Rear half of the case of a battery robot that hangs under a curtain rod; everything inside is built into it. Datum: x from the middle, y back from the seam, z up from the underside.

- Outside: a pebble 111 high and 30.4 deep, with flat flanks at x ±22.7.
- Battery 37 × 18.6 × 68, upright from z 9.5, centred at y 0.7.
- Motor holder: two ears at x ±14.5, z 95.8, seated at y 14.5. The gear motor, a 15.5 can with flats 12 apart, passes through it on the wheel's axis and ends at y 21.9, its terminals at y 23.4.
- Circuit board: back face at y −11.4, lower edge at z 7.7, two 4.3 holes at x ±16.4, z 82. A foam pad, 4 thick when free, is squeezed into the 2.8 between battery and board.
- Wheel: 34 across, axis along y at z 95.8, reaching y 10.
- Front shell: screw bosses at x ±16.4, z 82 and x ±9, z 5.9; snap tongues 6 wide at z 38 and 92, barbs at y 9.
- Side housings: one beside each flank, 0.1 off it. Each flank hangs on two hooks of its housing, 9.6 wide, centred on the seam, at z 27 and 73; the case goes on 3.9 high and drops behind their noses. The housing's gate, 4 wide, leaves a stub on its rear rim at z 55.5.
- Loads: 100 N downward pull; 35 N on the wheel.
- Dry rooms; 50,000 a year.

The shell must locate four neighbours and be loaded from one side, so I make it a tray in moulded ABS that opens at the seam. Walls are 2 mm.

Two 1.1 mm ribs, at z 17 and 52, are cut to the battery's outline and cradle it. Four 6.5 mm posts carry the case screws, whose heads sink into 4.3 mm wells from the back. The upper two end at the board and go on as 4 mm spigots, 2.7 long, which locate it before any screw is in.

The holder's bosses are about 7 mm tall and only 4.4 across, so a rib props each one on the post below it. A lip 1.3 high lines up the front shell. Windows in the flanks take the snap barbs and the hooks. The snap windows need slides; the hook windows are open at the seam, so the mould's halves form them.

Each flank is sunk to x ±22.2 from z 47.6 to 59.5, to clear the stub of the side housing's gate. The case goes on 3.9 mm high, so the stub first meets the flank at z 49.6 to 53.6, and lies at z 53.5 to 57.5 once the case has dropped. The recess therefore reaches further down than up: lengthened upward instead, from z 51.5 to 63.4, it would miss the lowest 1.9 mm of the stub on the way in.

The model, in CadQuery:

```python
"""Rear shell. The chassis: cradle for the battery, posts for the board, bosses for the motor holder."""

import math
import cadquery as cq

WIDTH, DEPTH, HEIGHT = 65, 51.6, 112.8
SKIN_H, FRONT = 111, 21.2
MID_Z = SKIN_H / 2
BACK = DEPTH - FRONT
FULLNESS = 3.75  # power of the superellipse in outline and profile
BACK_FULLNESS = 2  # the back is half an ellipse in plan
DRAFT, SKIN_DRAFT = 0.6, 1
SHUT_DRAFT = 3  # on the edges of notches, where the mould's halves shut on each other
INSIDE_R, ROOT_FILLET = 1, 0.5  # between walls, and at the roots of ribs and bosses
FAR = 36  # ribs and bosses start here, outside the skin, and are trimmed to it
SEAM, WALL = 22.7, 2
FLANK_IN = SEAM - WALL
LIP_T = 0.95
LIP_H = 1.3
WINDOW_X, WINDOW_Y, WINDOW_GAP = 12.2, 11, 0.8  # the wheel's opening
TOP_POST, LOW_POST = (16.4, 82), (9, 5.9)  # x and z of the case screws
POST_D, WELL_D, SEAT_T = 6.5, 4.3, 1.3
SPIGOT_D, SPIGOT_L = 4, 2.7  # locates the board while the free pad still lifts it, then the front shell
BOSS_D, PILOT_D, CLEAR_D, RIB_T = 4.4, 1.6, 2.2, 1.1  # for 2 mm thread-forming screws
SNAP_Z = (38, 92)
SNAP_W = 6
SNAP_L = 9
SHELF_Z, SHELF_X = (7.7, 9), 5  # carries the board's lower edge
CRADLE_Z = (17, 52)
GATE_W = 4
GATE_ROOM = 0.5
CELL_D, PACK_W, PACK_L = 18.6, 37, 68
PACK_Y, PACK_Z = 0.7, 9.5
BOARD_BACK = -11.4
WHEEL_D = 34
WHEEL_Z = HEIGHT - WHEEL_D / 2
GEARBOX_L = 11
CAN_D = 15.5
CAN_FLATS = 12
CAN_L = 18.6
MOTOR_FACE = 7.7
MOTOR_PLAY = 0.2  # all round the can: more than the wheel's axis can stray at the rear bearing
HOLDER_FLANGE = (-14.5, -12.5)
HOLDER_EAR_X = 14.5
RIM = SEAM + 0.1
HOOK_Z, HOOK_Y, HOOK_T, HOOK_NOSE = (27, 73), 4.8, 2, 3.5
HOOK_DROP = HOOK_NOSE + 0.4
SIDES = (1, -1)
PLANES = {"x": ("YZ", 1), "y": ("XZ", -1)}


def rect(u, v):
    (u0, u1), (v0, v1) = sorted(u), sorted(v)
    return cq.Wire.makePolygon([cq.Vector(*p) for p in ((u0, v0), (u1, v0), (u1, v1), (u0, v1))], close=True)


def disc(d, at=(0, 0)):
    return cq.Wire.makeCircle(d / 2, cq.Vector(*at), cq.Vector(0, 0, 1))


def about(middle, size):
    return middle - size / 2, middle + size / 2


def lean(length, draft=DRAFT):
    return length * math.tan(math.radians(draft))


def prism(axis, root, tip, profile, draft=DRAFT, true_at="tip"):
    """The profile, extruded along the axis from root to tip. It narrows toward the tip, and has its size at the end named."""
    plane, way = PLANES[axis]
    if draft and true_at == "tip":
        profile = profile.offset2D(lean(abs(tip - root), draft), "intersection")[0]
    base = cq.Workplane(plane).workplane(offset=root * way)
    return base.add(profile.moved(base.plane.location)).toPending().extrude((tip - root) * way, taper=draft)


def pilot(axis, mouth, floor, at):
    """A cored hole for a thread-forming screw; it has its size at half its depth."""
    return prism(axis, mouth, floor, disc(PILOT_D + lean(abs(floor - mouth)), at), true_at="root")


def roots(part, x, y, z):
    """The sharp inside corners whose middles lie within these limits, right and left."""
    found = []
    body = part.val()
    for edge in part.edges().vals():
        at = edge.positionAt(0.5)
        if all(low <= place <= high for place, (low, high) in zip((abs(at.x), at.y, at.z), (x, y, z))):
            normals = [face.normalAt(at) for face in edge.ancestors(body, "Face")]
            if len(normals) == 2 and normals[0].dot(normals[1]) < 0.8:
                if body.isInside(at + (normals[0] - normals[1]).normalized() * 0.1):
                    found.append(edge)
    return found


def on_skin(start, way, inset):
    """Where a ray from inside meets the skin, or the surface that lies inset under it."""
    low, high = 0, SKIN_H
    for _ in range(36):
        middle = (low + high) / 2
        x, y, z = (s + w * middle for s, w in zip(start, way))
        plan = (abs(x) / (WIDTH / 2 - inset)) ** BACK_FULLNESS + (abs(y) / (BACK - inset)) ** BACK_FULLNESS
        rise = abs(z - MID_Z) / (MID_Z - inset) * (1 + lean(y, SKIN_DRAFT) / MID_Z)
        if plan ** (FULLNESS / BACK_FULLNESS) + rise**FULLNESS < 1:
            low = middle
        else:
            high = middle
    return cq.Vector(x, y, z)


def section(points):
    curve = cq.Edge.makeSpline(points, parameters=list(range(len(points))))
    return cq.Wire.assembleEdges([curve, cq.Edge.makeLine(points[-1], points[0])])


def flank_limit(inset):
    """All that lies between the flat flanks of the shell."""
    return prism("y", -4, FAR, rect(about(0, 2 * (SEAM - inset + lean(4))), (-9, SKIN_H + 9)), true_at="root")


def case_body(inset):
    """The rear half of the case as a solid. It runs a little past the parting."""
    angles = [math.radians(6 * k) for k in range(-16, 17)]
    rays = [(0, BACK * math.cos(a) / MID_Z, math.sin(a)) for a in angles]
    sections = [section([on_skin((x, 0, MID_Z), ray, inset) for ray in rays]) for x in range(-24, 25, 4)]
    return cq.Workplane(obj=cq.Solid.makeLoft(sections)).intersect(flank_limit(inset))


def case_room():
    """The room in the shell, rounded where the flanks meet the skin."""
    return (
        case_body(WALL)
        .edges()
        .filter(lambda e: e.geomType() != "LINE" and e.Length() > SKIN_H / 2 and abs(e.Center().x) > FLANK_IN - 1)
        .fillet(INSIDE_R)
    )


def case_lip(inset):
    """The outline of the case at the parting, raised as a lip."""
    top, bottom = ([(x, on_skin((x, 0, MID_Z), (0, 0, way), inset).z) for x in range(-24, 25, 4)] for way in SIDES)
    return (
        cq.Workplane("XZ")
        .spline(top)
        .lineTo(*bottom[-1])
        .spline(bottom[::-1])
        .close()
        .extrude(LIP_H)
        .intersect(cq.Workplane().box(2 * (SEAM - inset), FAR, 3 * SKIN_H))
    )


def half_space(half):
    return prism("y", 0, FAR * half, rect((-FAR, FAR), (-9, SKIN_H + 9)), 0)


def wheel_window():
    """The wheel's window, open at the parting."""
    shapes = (rect((-WINDOW_X, WINDOW_X), (HEIGHT - 6, HEIGHT + 3)), disc(WHEEL_D + 2 * WINDOW_GAP, (0, WHEEL_Z)))
    return [prism("y", -3, WINDOW_Y, shape, SHUT_DRAFT) for shape in shapes]


def hook_windows():
    """The hooks' windows, open at the parting."""
    cuts = []
    for s in SIDES:
        across = (s * (FLANK_IN - 0.6), s * (SEAM + 2))
        for z in HOOK_Z:
            cuts.append(prism("y", -3, HOOK_Y + 0.15, rect(across, (z - HOOK_T - HOOK_DROP - 0.2, z + 0.02)), SHUT_DRAFT))
    return cuts


def case_screws():
    """x and z of each case screw, and the y at which its post ends."""
    return [((s * x, z), y) for (x, z), y in ((TOP_POST, BOARD_BACK), (LOW_POST, 0)) for s in SIDES]


def screw_wells():
    return [prism("y", FAR, end + SEAT_T, disc(WELL_D, at)) for at, end in case_screws()]


def snap_windows(s):
    return [prism("x", s * FAR, s * (FLANK_IN - 0.5), rect((SNAP_L - 0.2, SNAP_L + 3), about(z, SNAP_W + 0.3))) for z in SNAP_Z]


def can_section(grow=0.0):
    r, v = (CAN_D + grow) / 2, (CAN_FLATS + grow) / 2
    u = math.sqrt(r**2 - v**2)
    return (
        cq.Workplane()
        .moveTo(-u, -v)
        .lineTo(u, -v)
        .threePointArc((r, 0), (u, v))
        .lineTo(-u, v)
        .threePointArc((-r, 0), (-u, -v))
        .close()
        .val()
    )


def housing_gate():
    """The y of the housing's gate, in its rear rim."""
    return on_skin((RIM, 0, MID_Z), (0, 1, 0), 0).y - 0.7


inside = cq.Workplane()
for z in CRADLE_Z:
    inside = inside.union(prism("y", FAR, PACK_Y + 5, rect((-SEAM, SEAM), about(z, RIB_T))))
battery = cq.Workplane("XY", origin=(0, PACK_Y, PACK_Z)).slot2D(PACK_W + 0.1, CELL_D + 0.1).extrude(PACK_L)
inside = inside.cut(battery)
for at, end in case_screws():
    inside = inside.union(prism("y", FAR, end, disc(POST_D, at)))
inside = inside.union(prism("y", FAR, BOARD_BACK, rect((-SHELF_X + 0.8, SHELF_X - 0.8), (SHELF_Z[0], SHELF_Z[1] - 0.1))))
inside = inside.union(prism("y", FAR, 0.3, rect((-LOW_POST[0], LOW_POST[0]), (SHELF_Z[0] + 0.05, SHELF_Z[1] - 0.15))))
for s in SIDES:
    inside = inside.union(prism("y", FAR, 0.3, rect((s * TOP_POST[0], s * SEAM), about(TOP_POST[1], POST_D - 2))))
    inside = inside.union(prism("y", FAR, 0.3, rect(about(s * LOW_POST[0], POST_D - 1.5), (0, LOW_POST[1]))))
    battery_stop = rect(about(s * (TOP_POST[0] - 1), RIB_T + 0.3), (PACK_Z + PACK_L + 0.15, TOP_POST[1] - 2.5))
    inside = inside.union(prism("y", FAR, PACK_Y - 2, battery_stop))
    inside = inside.union(prism("y", FAR, -HOLDER_FLANGE[0], disc(BOSS_D, (s * HOLDER_EAR_X, WHEEL_Z))))
    prop = rect(about(s * HOLDER_EAR_X, RIB_T), (TOP_POST[1], WHEEL_Z))
    inside = inside.union(prism("y", FAR, 1.3 - HOLDER_FLANGE[0], prop))  # props that boss on the post
inside = inside.intersect(case_body(WALL - 0.6).union(half_space(-1)))

shell = case_body(0).intersect(half_space(1)).union(case_lip(WALL - LIP_T)).cut(case_room())
for z in SNAP_Z:
    shell = shell.cut(prism("y", 0, -3, rect((-FAR, FAR), about(z, SNAP_W + 0.6)), 0))
for window in wheel_window():
    shell = shell.cut(window)
shell = shell.union(inside)
for z in CRADLE_Z:
    shell = shell.newObject(roots(shell, (0, SEAM), (PACK_Y + 4, BACK), about(z, RIB_T + 1.3))).fillet(ROOT_FILLET)
shell = shell.newObject(roots(shell, about(FLANK_IN, 1), (0.5, 15), about(TOP_POST[1], POST_D - 1))).fillet(ROOT_FILLET)
shell = shell.newObject(roots(shell, about(LOW_POST[0], POST_D - 0.5), (1, 12), (0, 4))).fillet(ROOT_FILLET)
for window in hook_windows():
    shell = shell.cut(window)
for s in SIDES:
    shell = shell.union(prism("y", BOARD_BACK, BOARD_BACK - SPIGOT_L, disc(SPIGOT_D, (s * TOP_POST[0], TOP_POST[1]))))
    shell = shell.cut(pilot("y", -HOLDER_FLANGE[0], -HOLDER_FLANGE[0] + 6.8, (s * HOLDER_EAR_X, WHEEL_Z)))
    for window in snap_windows(s):
        shell = shell.cut(window)
    clear = rect((s * (SEAM - GATE_ROOM), s * (SEAM + 2)), (MID_Z - GATE_W - HOOK_DROP, MID_Z + GATE_W))  # for the housing's gate, which meets the flank low before the case drops
    shell = shell.cut(prism("y", FAR, housing_gate() - 2, clear))
for well in screw_wells():
    shell = shell.cut(well)
# room for the motor's end to float
can_room = prism("y", -HOLDER_FLANGE[0], GEARBOX_L + CAN_L - MOTOR_FACE + 0.5, can_section(4 * MOTOR_PLAY))
shell = shell.cut(can_room.translate((0, 0, WHEEL_Z)))
for at, end in case_screws():
    shell = shell.cut(prism("y", end - SPIGOT_L, end + SEAT_T, disc(CLEAR_D, at), 0))

result = shell
```
